600 soft tips a year are wanted, three for each wafer lift. Each sits on a hollow steel pin, touches the wafer's underside and holds it by vacuum.

- Pin: 5 mm outside, with a seat 3.4 mm in diameter and 2.8 mm deep, measured from its top face. A 2.5 mm bore continues below.
- The wafer must rest 0.8 mm above the pin's top face and never touch steel.
- Vacuum: 60 kPa. Each tip must hold at least 0.6 N.
- The air path through the tip must stay open when it is fitted.
- The tip must seal in its seat without glue, stay in when the wafer is lifted off, and be changed by hand.
- The pin moves in a 6.5 mm hole, so nothing may stand out beyond its side.
- Clean, dry room.

Holding force comes from the area inside the sealing lip. A flange 4.4 mm across with a lip 0.3 mm wide seals on 3.8 mm: 11.3 mm² × 0.06 MPa = 0.68 N. It still lies inside the 5 mm pin. The flange is 0.8 mm high, and its inside slopes from the lip down to a 1.8 mm bore.

Silicone of 50 Shore A is soft enough to follow the wafer. The tip is compression moulded, and the mould parts under the flange so that no flash reaches the lip.

The stem is 3.3 mm in a 3.4 mm seat, so it does not grip along its length. A stem that was 3.7 mm all over would squeeze the bore from 1.8 mm to about 1.05 mm, a third of its area. One bead in the middle, 3.7 mm across, does the gripping and sealing. It is 1 mm wide at its root and 0.3 mm at its crest. The stem is 2.4 mm long and stops 0.4 mm above the seat's floor, so the flange always rests on the pin.

The model, in OpenSCAD:

```openscad
// Pin tip.

$fn = 96;

LEAD_IN = 0.3;
TIP_D = 4.4;
TIP_H = 0.8;
TIP_LIP = 0.3;
TIP_BORE = 1.8;
TIP_STEM_D = 3.3;
TIP_STEM_L = 2.4;
// only this bead grips and seals, so the bore stays open
TIP_BEAD_D = 3.7;
TIP_BEAD_W = 1;
TIP_BEAD_CREST = 0.3;

bore = TIP_BORE / 2;
stem = TIP_STEM_D / 2;
bead = TIP_BEAD_D / 2;
middle = -TIP_STEM_L / 2;

module tip() {
    rotate_extrude()
        polygon([
            [bore, -TIP_STEM_L],
            [stem - LEAD_IN, -TIP_STEM_L],
            [stem, LEAD_IN - TIP_STEM_L],
            [stem, middle - TIP_BEAD_W / 2],
            [bead, middle - TIP_BEAD_CREST / 2],
            [bead, middle + TIP_BEAD_CREST / 2],
            [stem, middle + TIP_BEAD_W / 2],
            [stem, 0],
            [TIP_D / 2, 0],
            [TIP_D / 2, TIP_H],
            [TIP_D / 2 - TIP_LIP, TIP_H],
            [bore, 0]
        ]);
}

tip();
```
